Three keys share one window in the top of a cleaning robot. This is the rearmost, which passes the finger's push to a switch.

Origin at the middle of the switch button's top; x right, y forward, z up, in mm.

- The switch works at 1.6 N over 0.25 mm.
- The window runs from x −5.6 to 6.9. Its rear end is an arc of radius 13.9 about (−7, 1).
- The next key begins at y 6.8.
- The window's underside is at z 2.0, and the panel's face at z 7.3.
- The key goes in from below and must not fall out upward.
- It must never hold its switch down, and must not jam on dust or damp fingers.
- 60,000 a year.

The key has to stay in its window and yet leave the switch free. A 1.2 mm flange, 1 mm larger than the window on its outer sides, holds it under the deck. The flange lies 0.25 mm below the deck, so the deck can't press the key on to its switch.

The face has 0.2 mm of play to the window and 1 mm to the next key. It stands 0.1 mm above the panel. A stem 3 mm across at its tip meets the button in line with the switch.

I mould it in ABS and core it from below to walls of 1.3 mm and a top of 1.5 mm, so that the visible face doesn't sink over them. Over a solid stem it would: that would be 3.1 mm thick at its root, twice the top. So the stem is a cross of two ribs, 3 mm across and 0.7 mm thick at the tip, which come to 0.82 mm at the root, 55% of the top. The mould parts under the flange, which leaves no joint line on the face.

The model, in CadQuery:

```python
"""Rear key, drawn in the robot's frame: the brief's origin, the middle of the switch button's top, lies at (83, 35.5, 73)."""

import math

import cadquery as cq

DRAFT = 0.6
SHELL_WALL = 3
DECK = 78
TOP = 80
CEILING = DECK - SHELL_WALL
PANEL, PANEL_SIZE, KEY_EDGE, KEY_PITCH, KEY_X = (76, 52), (31, 62), 77.4, 20.4, 83
KEYS = [(KEY_X, PANEL[1] + k * 16.5) for k in (1, 0, -1)]
KEY_BOARD_Z = 68.7
KEY_PLAY = 0.25
TACT_H = 4.3


def key_window(z, inset, back):
    """The rear end of the key window at height z, inset all round and closed by a straight edge at y = back."""
    r = PANEL_SIZE[0] / 2 - 1.6 - inset
    cx, cy = PANEL[0], PANEL[1] - (PANEL_SIZE[1] - PANEL_SIZE[0]) / 2
    left = KEY_EDGE + inset
    end = -math.acos((left - cx) / r)
    return (
        cq.Workplane("XY", origin=(0, 0, z))
        .moveTo(left, back)
        .lineTo(cx + r, back)
        .lineTo(cx + r, cy)
        .threePointArc(
            (cx + r * math.cos(end / 2), cy + r * math.sin(end / 2)),
            (left, cy + r * math.sin(end)),
        )
        .close()
    )


def stem_bar(width, depth, start, end):
    """One bar of the stem, which widens upwards by the draft."""
    grow = 2 * (end - start) * math.tan(math.radians(DRAFT))
    return (
        cq.Workplane("XY", origin=(*KEYS[number], start))
        .rect(width, depth)
        .workplane(offset=end - start)
        .rect(width + grow, depth + grow)
        .loft(ruled=True)
    )


KEY_FOOT = CEILING - KEY_PLAY - 1.2
number = 2

y = PANEL[1] + (1 - number) * KEY_PITCH
back = y + KEY_PITCH / 2 - 0.5
foot, stem = KEY_FOOT, KEY_BOARD_Z + TACT_H
ledge = CEILING - KEY_PLAY

band = cq.Workplane("XY", origin=(KEY_X, y, foot)).box(40, KEY_PITCH - 1, 40)

# held under the deck, with play so that it can't hold its switch down
cap = key_window(foot, -1, back).extrude(ledge - foot).intersect(band)
cap = cap.union(key_window(ledge, 0.2, back).extrude(TOP + 0.4 - ledge, taper=DRAFT))
cap = cap.cut(key_window(foot, 0.2 + 1.3, back - 1.3).extrude(TOP - 1.1 - foot, taper=DRAFT))

# a cross, since the face would sink over a solid stem
cross = stem_bar(3, 0.7, stem, TOP - 1).union(stem_bar(0.7, 3, stem, TOP - 1))

result = cap.union(cross)
```
